- Needed: 20,000 a year, for a folding bicycle hanger used indoors.
- The pin crosses the hanger's arm and guides it between two fixed cheeks. When the empty arm is folded up, the pin drops into a notch in each cheek and holds it.
- Datum: the arm's middle plane. The arm's two walls lie 11.2 to 12.7 mm from it on each side, with 6.2 mm holes.
- The cheeks lie 20 to 24.8 mm from it on each side, with tracks 6.4 mm wide. The pin must bear on their full thickness.
- It goes in from one side, through a track, and must then stay centred. The arm's inside can be reached through its open tail.
- Worst load: a tug on the folded arm puts 1.2 kN on the pin, shared by the two cheeks.

The holes and tracks call for a 6 mm pin. At 51 mm long it stands 0.7 mm proud of each cheek, so it bears on their full thickness.

A head outside the cheek would rub along it, so two E-clips hold the pin from inside the arm. They sit in grooves 10.5 mm from the middle, about 0.35 mm inside the arm's walls.

The grooves decide the material. Each side carries 0.6 kN, about 10.4 mm from arm wall to cheek, and this moment of 6.2 N m runs right through the 5 mm grooves: about 500 MPa. Mild steel would bend. Bolt steel 23MnB4, hardened to class 10.9, yields at 940 MPa.

The pin is cropped from wire, its ends are squared, and the grooves are rolled before hardening. Zinc keeps rust off, and the 0.4 mm chamfers help it into the holes.

The model, in CadQuery:

```python
"""Cross pin."""

import cadquery as cq

PIN_D = 6
PIN_L = 51
PIN_END = 0.4
GROOVE_D = 5
GROOVE_W = 0.75
GROOVE_Y = 10.5

pin = (
    cq.Workplane("XY")
    .circle(PIN_D / 2)
    .extrude(PIN_L / 2, both=True)
    .edges("%CIRCLE")
    .chamfer(PIN_END)
)

grooves = (
    cq.Workplane("XZ")
    .pushPoints([(PIN_D / 2, GROOVE_Y), (PIN_D / 2, -GROOVE_Y)])
    .rect(PIN_D - GROOVE_D, GROOVE_W)
    .revolve(360, (0, 0, 0), (0, 1, 0))
)

result = pin.cut(grooves)
```
